A drone blade has to be solid, yet our shop can't mould walls over 4.5 mm sound. I want an inner core for it, round which the blade is then moulded in 30% glass-filled nylon 6. This one is for rotors turning anticlockwise seen from above; 8,000 a year.

Datum: the blade's root bolt, x toward the tip. The root is a disc 36 mm across and 12 mm thick with a 14.2 mm bore, located on a pin in the second mould. Finished blade:

| x | chord | pitch | thickness |
|---|---|---|---|
| 32 | 32 | 2° | 11.5 |
| 66 | 50 | 14° | 11.5 |
| 110 | 76 | 19° | 10 |
| 250 | 72 | 11° | 7.8 |
| 420 | 46 | 7° | 4.2 |
| 508 | 16 | 6° | 1.6 |

The core must stay centred while the second shot flows in. Each blade lifts up to 160 N and, at 3,500 rpm, pulls outward with about 6 kN, in rain and sun.

The core has to split the blade's thickness into layers that all mould sound. It is injection moulded in the same nylon as the cover, so the two shots can bond and shrink alike.

It follows the blade's twist and camber. It is 4 mm thick near the root and thins to 1.4 mm at x 420, where it ends: the blade is 4.2 mm thick there and needs no core. At the root an eye 28 mm across and 4.4 mm thick leaves (12 − 4.4) / 2 = 3.8 mm of cover on each side.

Small pips, 4 x 2 mm, stand on both faces at five stations, two to a face. They reach the blade's surface, so from x 66 to x 340 the second mould holds the core in the middle. The bore locates the root, but only sideways. With these pips alone, nothing would hold the core's two ends at their height: the eye's centre lies 64 mm from the nearest of them and the outer end 78 mm, and an eye that shifts by more than 4.5 − 3.8 = 0.7 mm leaves a layer too thick to mould sound. So the core has three more pips on each face of the eye, 4 x 2 mm, 3.8 mm high and 10.5 mm from the bolt's axis, and one on each face at x 415, up to the blade's surface. A 0.2 mm flat on the eye's end gives the gate's scar room. The bond between the shots, which must share the outward pull, is to be tested.

The model, in FreeCAD:

```python
"""Anticlockwise spar."""

import math
import FreeCAD as App
import Part
from FreeCAD import Vector

ROOT_D = 36
ROOT_T = 12
BUSH_D = 14
BLADE_LAND = 1  # blunt edges for the parting line
BLADE_ROWS = [(8, 28, 0, 11, 0), (32, 32, 2, 11.5, 0), (66, 50, 14, 11.5, 0), (110, 76, 19, 10, 0), (170, 82, 15, 9, 2), (250, 72, 11, 7.8, 4),
              (340, 58, 9, 6.2, 4), (420, 46, 7, 4.2, 3), (475, 34, 6, 2.6, 1), (508, 16, 6, 1.6, 0)]
BLADE_PROFILE = [(0, 0), (0.07, 0.66), (0.22, 1), (0.48, 0.65), (0.76, 0.22), (1, 0)]  # shares of chord and thickness; the mass lies well forward
SPAR_ROWS = [(0.12, 0.7, 4), (0.12, 0.66, 4), (0.08, 0.65, 4), (0.06, 0.62, 3.5), (0.06, 0.58, 3), (0.06, 0.54, 2.6), (0.08, 0.48, 2.2), (0.14, 0.36, 1.4)]
SPAR_EYE_D, SPAR_EYE_T, GATE_FLAT, PIP_L, PIP_W, PIP_SHARES = 28, 4.4, 0.2, 4, 2, (0.14, 0.42)
SPAR_PROFILE = [(0, 0.4), (0.25, 1), (1, 0.25)]
EYE_PIP_R, EYE_PIP_TURNS, END_PIP_X, END_PIP_SHARE = 10.5, (60, 180, 300), 415, 0.25  # these pips hold the spar's two ends at their height


def tan(degrees):
    return math.tan(math.radians(degrees))


def outline(points):
    """A closed wire through the points."""
    return Part.makePolygon(points + points[:1])


def boss(d, start, end, draft):
    """A round boss, d across at start; it narrows toward end by the draft."""
    height = abs(end - start)
    radii = (d / 2, d / 2 - height * tan(draft))
    cone = Part.makeCone(*(radii if end > start else radii[::-1]), height, Vector(0, 0, min(start, end)))
    return cone.rotated(Vector(0, 0, 0), Vector(0, 0, 1), 180)  # the seam lies on the gate's side


def rib(xs, ys, root, tip):
    """A rib that thins from its root by three quarters of a degree a side."""
    wires = []
    for z, inset in ((root, 0), (tip, abs(tip - root) * tan(0.75))):
        x0, x1 = xs[0] + inset, xs[1] - inset
        y0, y1 = ys[0] + inset, ys[1] - inset
        wires.append(outline([Vector(x0, y0, z), Vector(x1, y0, z), Vector(x1, y1, z), Vector(x0, y1, z)]))
    return Part.makeLoft(wires, True, True)


def mean_line(row, hand, share):
    """(y, z) at a share of the chord behind the leading edge; hand 1 turns anticlockwise."""
    _, chord, pitch, _, rise = row
    ahead = (0.45 - share) * chord
    return hand * ahead, rise + ahead * tan(pitch) + share * (1 - share) * chord * min(pitch, 8) / 60


def aerofoil(row, hand, profile, lead, trail, thickness):
    """One station's upper and lower curve from the leading edge back."""
    stations = [(*mean_line(row, hand, lead + (trail - lead) * share), (BLADE_LAND + (thickness - BLADE_LAND) * swell) / 2) for share, swell in profile]
    return [Vector(row[0], y, z + half) for y, z, half in stations], [Vector(row[0], y, z - half) for y, z, half in stations]


def blade_sections(hand):
    return [aerofoil(row, hand, BLADE_PROFILE, 0, 1, row[3]) for row in BLADE_ROWS]


def spar_sections(hand):
    return [aerofoil(row, hand, SPAR_PROFILE, *spar) for row, spar in zip(BLADE_ROWS, SPAR_ROWS)]


def spline(points):
    curve = Part.BSplineCurve()
    curve.interpolate(points)
    return curve.toShape()


def whole_blade(hand):
    """Solid, and thick enough not to flutter under 3700 rpm when moist."""
    wires = []
    for upper, lower in blade_sections(hand):
        wires.append(Part.Wire([
            spline(upper),
            Part.LineSegment(upper[-1], lower[-1]).toShape(),
            spline(lower[::-1]),
            Part.LineSegment(lower[0], upper[0]).toShape(),
        ]))
    piece = Part.makeLoft(wires, True, False, False, 8)
    piece = piece.multiFuse([boss(ROOT_D, 0, s * ROOT_T / 2, 2) for s in (-1, 1)])
    return piece.cut(Part.makeCylinder((BUSH_D + 0.2) / 2, 2 * ROOT_T, Vector(0, 0, -ROOT_T)))


def spar_room(hand):
    """The spar, with the pips that centre it in the blade's mould left long."""
    room = Part.makeLoft([outline(upper + lower[::-1]) for upper, lower in spar_sections(hand)], True, True)
    pips = [(row[0], *mean_line(row, hand, share)) for row in BLADE_ROWS[2:len(SPAR_ROWS) - 1] for share in PIP_SHARES]
    eye_pips = [(EYE_PIP_R * math.cos(math.radians(turn)), EYE_PIP_R * math.sin(math.radians(turn)), 0) for turn in EYE_PIP_TURNS]
    end_pip = (END_PIP_X, *mean_line(BLADE_ROWS[len(SPAR_ROWS) - 1], hand, END_PIP_SHARE))
    added = []
    for s in (-1, 1):
        added.append(boss(SPAR_EYE_D, 0, s * SPAR_EYE_T / 2, 2))
        for x, y, z in [*pips, *eye_pips, end_pip]:
            added.append(rib((x - PIP_L / 2, x + PIP_L / 2), (y - PIP_W / 2, y + PIP_W / 2), z, z + s * ROOT_T))
    return room.multiFuse(added)


hand = 1

shot = spar_room(hand).common(whole_blade(hand))
shot = shot.cut(Part.makeBox(ROOT_D + GATE_FLAT - SPAR_EYE_D / 2, 2 * ROOT_D, 2 * ROOT_T, Vector(-ROOT_D, -ROOT_D, -ROOT_T)))  # room for the gate's scar

result = shot
Part.show(result)
```
